- Closes the back of a balance's tower, over its wiring, motors and ionizer supply.
- Datum: rear face of the tower's steel spine, on the centreline, at the height of the deck on which the cover stands.
- Front neighbour: a plastic wall, 88 mm to each side, whose edge lies 15 mm in front of the datum.
- Above: a metal cap, 251 mm up, reaching 6.5 mm behind the datum. The cover's shell stays within that.
- Spine: four M3 nuts, 68 mm each side, 23 and 213 mm up. Other screw heads stand 2.4 mm proud of it.
- Glass doors slide past both sides, 91.4 mm from the centreline. From 231 mm up, their carriers pass at 88.9 mm.
- Load: only handling. It comes off for service with a screwdriver.
- Wiped with detergent or ethanol; 3,000 a year.

This is a large, lightly loaded shell with fixed edges, so I mould it in ABS with 2.5 mm walls. It has a back and two sides only. Deck and cap close the ends, and the mould can open straight front to back.

The sides meet the wall in front at 88 mm from the centreline. That leaves 3.4 mm to the glass and 0.9 mm to the door carriers; a draft of 0.6° narrows the shell towards the rear, away from both.

The back's inner face lies 3 mm behind the spine, which clears the screw heads by 0.6 mm. Its outer face lies at 5.5 mm, inside the cap's edge. The height is 250.2 mm, 0.8 mm short of the cap. An ABS moulding of this length varies by about ±0.4 mm and grows 0.2 mm more than the steel spine when it warms by 10 °C. With a gap of only 0.2 mm, the tallest covers would be 0.4 mm too high; with 0.8 mm, they still clear the cap by 0.2 mm.

Four bosses, 8 mm across, bridge the 3 mm to the spine, so that tightening the M3 screws does not bow the back. The two outer rear edges are rounded to 5 mm.

The part in FreeCAD (millimetres):

```python
"""Rear cover. The brief's datum lies at (0, 124, 82); y points to the rear and z up."""

import math
import FreeCAD as App
import Part
from FreeCAD import Vector

WALL = 2.5
RIB_DRAFT = 0.6
SHEET = 1.5
CLEAR = 3.4
SHOULDER_Z = 82
TOWER_BACK = 130
TOWER_HALF = 88
TOWER_SEAM = 109
SPINE_Y = 122.5
COVER_SCREWS = [(x, z) for x in (-68, 68) for z in (105, 295)]
RAIL_Z = 333
CAP_GAP = 0.8  # for the moulding's spread and its growth against the spine
Y = Vector(0, 1, 0)
SLOPE = math.tan(math.radians(RIB_DRAFT))


def back_shell(w=0):
    half = TOWER_HALF - w
    z0, z1 = SHOULDER_Z - 4 * w, RAIL_Z - CAP_GAP + 4 * w
    front, back = TOWER_SEAM - w, TOWER_BACK - 0.5 - w
    # the block has its nominal size at the seam and narrows towards the back
    a, b = (front - TOWER_SEAM) * SLOPE, (back - TOWER_SEAM) * SLOPE
    block = Part.makeWedge(
        a - half, front, z0 + a, z0 + b, b - half,
        half - a, back, z1 - a, z1 - b, half - b,
    )
    edges = [
        e for e in block.Edges
        if abs(e.CenterOfMass.y - back) < 0.01 and e.BoundBox.ZLength > e.BoundBox.XLength
    ]
    return block.makeFillet(5 - w, edges)


def bosses(places, root, end, d, hole, floor):
    height = root - end
    pads = [Part.makeCone(d / 2, d / 2 + height * SLOPE, height, Vector(x, end, z), Y) for x, z in places]
    holes = [Part.makeCylinder(hole / 2, height - floor, Vector(x, end, z), Y) for x, z in places]
    return pads, holes


shell = back_shell().cut(back_shell(WALL))
pads, holes = bosses(COVER_SCREWS, TOWER_BACK - 2, SPINE_Y + SHEET, 8, CLEAR, -3)

result = shell.multiFuse(pads).removeSplitter().cut(holes)
Part.show(result)
```
